Three of these lock the stator of a resolver in a motor's end casting once its angle has been set; slackened, they must let it turn. From the resolver's axis, its shoulder is a flat ring between radii 15.5 and 18.5, with a collar rising inside it. The casting has an M3 thread at radius 22.5, for a screw tightened to 0.5 N m, and a ledge level with the shoulder from radius 25 to 27.25; between the two its face lies 0.5 mm lower. That makes 30,000 a year, in dry, warm air.

Shoulder and ledge are level, so the clamp can be a flat plate that bridges them, with no bend. It is blanked from S355, tumbled and zinc plated.

The hole is 3.4 mm. The toe reaches 6.2 mm inward to radius 16.3, which covers 2.2 mm of the shoulder and clears the collar by 0.8. The heel reaches 4.5 mm outward, to radius 27.

At 0.5 N m the screw pulls about 0.5 / (0.2 × 0.003) = 830 N. With levers of 5.1 mm to the toe's contact and 3.5 to the heel's, the toe presses with 340 N. The weakest section is across the hole, 5.6 mm wide and 2.5 thick: 340 × 5.1 / 5.8 = 300 MPa, under the 355 of this steel. The two heel corners have a 3 mm radius, the toe's 1.5.

CAD program (CadQuery, mm):

```python
"""Resolver clamp.

The origin is the hole's centre, on the face that bears on shoulder and ledge; the resolver's axis lies at x = -22.5.
"""

import cadquery as cq

CLEARANCE = {3: 3.4, 4: 4.5}
CLAMP_L, CLAMP_W, CLAMP_T, CLAMP_TOE = 10.7, 9, 2.5, 6.2

result = (
    cq.Workplane("XY")
    .center(CLAMP_L / 2 - CLAMP_TOE, 0)
    .rect(CLAMP_L, CLAMP_W)
    .extrude(CLAMP_T)
    .edges("|Z and <X")
    .fillet(1.5)
    .edges("|Z and >X")
    .fillet(3)
    .cut(cq.Workplane("XY").circle(CLEARANCE[3] / 2).extrude(CLAMP_T))
)
```
